- Keeps an aluminium piston's head from touching its anodised aluminium bore.
- Bore Ø52. The head is Ø51.4, with a groove Ø49 at the root and 3.2 wide.
- It has to go on over the head, without tools that could scratch it.
- Side load up to 1,260 N, when the actuator stalls at 8 bar; strokes of 30 mm at about 60 mm/s, a million cycles.
- Greased once; dry air; -20 to 80 °C.
- An O-ring next to it does the sealing.
- 20,000 a year.

Acetal slides well on an anodised bore and is springy enough to be opened over the head. The ring is split for that, with a 2 mm gap. The gap also takes up heat: from 20 to 80 °C the ring grows by about 157 x 0.00011 x 60 = 1 mm round its circumference. Air may pass through it, since the O-ring seals.

It is 49 inside and 51.75 outside, so it stands 0.175 mm proud of the head and has 0.125 mm of play a side in the bore. At 3 mm wide it sits in its groove with 0.2 mm to spare. The side load gives 1,260 / (3 x 50) = 8.4 MPa on the projected area, which is moderate for slow acetal.

It is moulded with its split, so nothing is cut afterwards.

The part in build123d (millimetres):

```python
"""Guide ring."""

from build123d import *

BORE = 52
GUIDE_ROOT_D = BORE - 3
GUIDE_W = 3
SLIDE_D = BORE - 0.25  # over the guide ring
bore = GUIDE_ROOT_D
outside = SLIDE_D
length = GUIDE_W
edge = 0
gap = 2

with BuildPart() as part:
    with BuildSketch():
        Circle(outside / 2)
        Circle(bore / 2, mode=Mode.SUBTRACT)
        if gap:
            Rectangle(gap, outside, align=(Align.CENTER, Align.MIN), mode=Mode.SUBTRACT)
    extrude(amount=length)
    if edge:
        chamfer(part.edges().filter_by(GeomType.CIRCLE), edge)

result = part.part
```
